Needed 100,000 times a year, this spring shuts the clamp of a curling iron and lies on its 32 mm barrel at up to 200 °C. Measured from the clamp's pivot line, which crosses the barrel's axis, a plate 6 mm long and 8.6 mm wide can hold it down on both sides of a 2.2 mm screw 6 mm behind; a brass roller, 5 mm across and 3 mm long with a 1.2 mm bore, has to turn on it 19.8 mm behind and 30.5 mm above the axis, and push the clamp's lever up there with about 6 N. As the clamp opens by 23.7°, the spring must let the roller swing down by about 22° and keep pressing; the arched hollow under the clamp leaves up to 25 mm of width and, above the barrel at the pivot, 13 mm of height when shut but only 8 mm when open.

The roller needs an axle and an even push from both sides, so I choose a double torsion spring: two coils of opposite hand, joined by a loop whose straight 3.2 mm bar carries the roller between its bends. The wire is 1.1 mm stainless 301, formed on a CNC bender and stress relieved at 350 °C, well above its working heat.

Each coil has 4.4 turns on a mean diameter of 4.8 mm. Together they give 2 E d⁴/(64 D n), about 400 N mm per radian. With 17° of preload that is 119 N mm, or 6.2 N at the roller, 19 mm from the coils. The arms' give takes off a little. In the shut clamp the loop stands at 25.5° to the legs; bent to that shape, the spring would not press at all. So it is formed with the loop 17° higher, at 42.5°, and the program shows it free like this. Its coils are then 4.85 mm in mean diameter, and fitting winds them down to 4.8 mm. Another 22° brings each coil to 136 N mm and the wire to about 1,040 MPa, or some 1,260 MPa at the coil's inner side with its curvature, which suits hard-drawn spring wire.

The legs lie 2 mm either side of the middle. Their ends bend toward each other behind the plate's screw, so the spring can't slip out forward. The roller has only 0.1 mm of play on the wire and can't pass a bend, so it has to be threaded on before the bar's second bend is made.

CAD program (CadQuery, mm):

```python
"""Clamp spring, drawn free, as it is formed; the shut clamp holds its loop 17 degrees lower.
Its legs lie under the plate; the straight bar of its loop is the roller's axle.
X points to the rear, with x = 0 19.5 behind the clamp's pivot line; z = 0 is the barrel's axis."""

from math import asin, cos, degrees, radians, sin, sqrt
import cadquery as cq

BARREL_R = 16
SPRING_D, LEG_Y, HOOK_X, HOOK_BEND, HOOK_L = 1.1, 2, -11, 50, 0.6
COIL_X, COIL_R, COIL_PITCH, COIL_TURNS, SPRING_BEND = -18.7, 2.4, 1.15, 4, 2.2
LOOP_RISE = 25.5  # with the clamp shut, as are the coil's sizes
SPRING_PRELOAD = 17  # free, the loop stands so many degrees higher
LOOP_TAPER = 10.5
LOOP_ROOT = 2.2
LOOP_BAR = 3.2
LEG_Z = sqrt((BARREL_R + SPRING_D / 2) ** 2 - LEG_Y ** 2)


def both_ways(half, *middle):
    """The moves of a symmetric wire, from those of its first half."""
    back = [(m[0], -m[1]) if m[0] == "TURN" else (*m[:3], *(-p for p in m[3:])) for m in reversed(half)]
    return [*half, *middle, *back]


def turned(v, axis, angle):
    """The vector v, turned about a unit axis square to it."""
    return v * cos(radians(angle)) + axis.cross(v) * sin(radians(angle))


def path(start, heading, toward, moves):
    """The centre line of FEED length, TURN angle and BEND angle, radius, pitch."""
    p, h, n, edges = start, heading.normalized(), toward.normalized(), []
    for word, size, *rest in moves:
        if word == "FEED":
            end = p + h * size
            edges.append(cq.Edge.makeLine(p, end))
            p = end
        elif word == "TURN":
            n = turned(n, h, size)
        else:
            radius, *pitch = rest
            axis = h.cross(n)
            steps = round(size / 30) if pitch else 2
            turns = [size * k / steps for k in range(steps + 1)]
            points = [p + (n - turned(n, axis, a)) * radius + axis * (sum(pitch) * a / 360) for a in turns]
            end_heading = turned(h, axis, size)
            if pitch:
                edges.append(cq.Edge.makeSpline(points, tangents=[h, end_heading], scale=False))
            else:
                edges.append(cq.Edge.makeThreePointArc(*points))
            p, h, n = points[-1], end_heading, turned(n, axis, size)
    return cq.Wire.assembleEdges(edges)


def wire(d, start, heading, toward, moves):
    return (
        cq.Workplane(cq.Plane(origin=start, normal=heading))
        .circle(d / 2)
        .sweep(path(start, heading, toward, moves), transition="transformed")
    )


def spring_moves():
    lean, hook, coil = asin(LEG_Y / (BARREL_R + SPRING_D / 2)), radians(HOOK_BEND), 360 * COIL_TURNS + 180 - LOOP_RISE - SPRING_PRELOAD
    radius, pitch = [size * (1 + SPRING_PRELOAD / coil) for size in (COIL_R, COIL_PITCH)]  # the same wire, less wound
    back, inward = cq.Vector(1, 0, 0), cq.Vector(0, -cos(lean), sin(lean))
    heading, toward = back * -cos(hook) - inward * sin(hook), inward * cos(hook) - back * sin(hook)
    start = cq.Vector(HOOK_X, LEG_Y, LEG_Z) + (inward - toward) * SPRING_BEND - heading * HOOK_L
    arm = (LEG_Y + pitch * coil / 360 - SPRING_BEND - LOOP_BAR / 2) / sin(radians(LOOP_TAPER))
    half = [("FEED", HOOK_L), ("BEND", HOOK_BEND, SPRING_BEND), ("TURN", 90 - degrees(lean)), ("FEED", HOOK_X - COIL_X),
            ("BEND", coil, radius, pitch), ("TURN", -90), ("FEED", LOOP_ROOT), ("BEND", LOOP_TAPER, SPRING_BEND), ("FEED", arm),
            ("BEND", 90 - LOOP_TAPER, SPRING_BEND)]
    return start, heading, toward, both_ways(half, ("FEED", LOOP_BAR))


result = wire(SPRING_D, *spring_moves())
```
